- 4,000 a year, for a driven wheel on a wet-floor cleaning robot. The axle stands still; the wheel and its motor's rotor turn round it.
- Datum: the face of the 6 mm bracket plate it bolts to, counted outward. The plate has a 16.25 mm hole and four M6 clearance holes on a 36 mm circle, at 45° to the level; screws come from the inner side.
- Shaft seal for 20 mm at 8.5 to 12.5 mm.
- Bearings: 6903 (17 mm bore) at 13 to 20 mm; 6901 (12 mm bore) at 52 to 58 mm.
- Stator and brake: 16 mm bore with a flat 6.5 mm from the centre, between 20 and 51.5 mm. The flat faces forward.
- A 6 mm lead enters at the centre from the inner side and must reach a 7 mm slot in the stator, on the flat's side, 20 to 29 mm out.
- Loads: 350 N up at 33 mm; or 200 N up with 160 N sideways at the floor, 82.5 mm below. Motor reaction 12 N m.

Nearly everything here is round and on one axis, so I turn it from bar. 303 stainless cuts freely and needs no plating on the bearing seats.

The diameters fall outward, 20, 17, 16 and 12 mm, so seal, bearings, stator and brake all slide on from the outer end. The bearing seats are 0.01 mm over nominal, for a light press. A milled flat takes the motor's reaction.

The 48 mm flange is 7 mm thick and carries the M6 threads. A 16 mm pilot centres it in the plate.

The lead runs in an 8 mm bore that stops at 28 mm, and leaves through a milled window 7 mm wide. The window faces forward, near the neutral axis of the wheel's vertical bending. In the sideways case the outer bearing pushes with about 430 N, 29.5 mm from the window: 12.7 N m on some 360 mm³, or 35 MPa. The motor's 12 N m also twists the axle there, where the window opens the tube. Taken as a slit tube with a 4 mm wall, some 630 mm⁴, it sees 76 MPa of shear; the true figure is lower, as the window is only 9 mm long. With the bending that makes 136 MPa at most, against a yield of at least 190 MPa for 303. The axle holds, with a factor of 1.4.

The model, in FreeCAD:

```python
"""Wheel axle."""

import math
import FreeCAD as App
import Part
from FreeCAD import Vector

AXLE_STEPS = [(16, -4, 0), (48, 0, 7), (20, 7, 13), (17.01, 13, 20), (15.96, 20, 52), (12.01, 52, 58)]  # pilot, flange, seal, 6903, stator and brake, 6901
AXLE_BORE, AXLE_BORE_END, AXLE_FLAT, AXLE_WINDOW, AXLE_CIRCLE = 8, 28, 6.5, (7, 21, 30), 36


def polar(radius, degrees, centre=(0, 0)):
    return (centre[0] + radius * math.cos(math.radians(degrees)), centre[1] + radius * math.sin(math.radians(degrees)))


def ring_of(radius, count, start=0):
    return [polar(radius, start + 360 * k / count) for k in range(count)]


def slot(x, width, z0, z1):
    """Upright round-ended face in the plane (y, z) at x."""
    r = width / 2
    low, high = z0 + r, z1 - r
    return Part.Face(Part.Wire([
        Part.LineSegment(Vector(x, r, low), Vector(x, r, high)).toShape(),
        Part.Arc(Vector(x, r, high), Vector(x, 0, z1), Vector(x, -r, high)).toShape(),
        Part.LineSegment(Vector(x, -r, high), Vector(x, -r, low)).toShape(),
        Part.Arc(Vector(x, -r, low), Vector(x, 0, z0), Vector(x, r, low)).toShape(),
    ]))


def turned(points):
    """Half section (radius, z), revolved about z."""
    corners = [Vector(r, 0, z) for r, z in points]
    face = Part.Face(Part.makePolygon(corners + corners[:1]))
    return face.revolve(Vector(0, 0, 0), Vector(0, 0, 1), 360)


AXLE_HOLES = ring_of(AXLE_CIRCLE / 2, 4, 45)


def axle_profile():
    """(radius, z) along the axle's outside, with its lead-ins."""
    points = []
    for (d, z0, z1), (after, *_) in zip(AXLE_STEPS, AXLE_STEPS[1:] + [(0,)]):
        r = d / 2
        points += [(r - 0.5, z0), (r, z0 + 0.5)] if z0 <= 0 else [(r, z0)]
        points += [(r, z1)] if z0 < 0 else [(r, z1 - 0.5), (r - 0.5, z1)] if d - after > 2 else [(r, z1 - 0.5)]
    return points


def make_wheel_axle():
    start, end, width, z0, z1 = AXLE_STEPS[0][1], AXLE_STEPS[-1][2], *AXLE_WINDOW
    axle = turned([(AXLE_BORE / 2, start), *axle_profile(), (0, end), (0, AXLE_BORE_END + 1.5), (AXLE_BORE / 2, AXLE_BORE_END)])
    flat = Part.makeBox(12 - AXLE_FLAT, 20, AXLE_STEPS[4][2] - AXLE_STEPS[4][1], Vector(AXLE_FLAT, -10, AXLE_STEPS[4][1]))
    axle = axle.cut(flat)
    axle = axle.cut(slot(0, width, z0, z1).extrude(Vector(12, 0, 0)))  # the lead's way out to the stator
    for x, y in AXLE_HOLES:  # four M6 on a 36 circle, to match the plate's holes
        axle = axle.cut(Part.makeCylinder(3, AXLE_STEPS[1][2], Vector(x, y, 0)))
    return axle.removeSplitter()


result = make_wheel_axle()
Part.show(result)
```
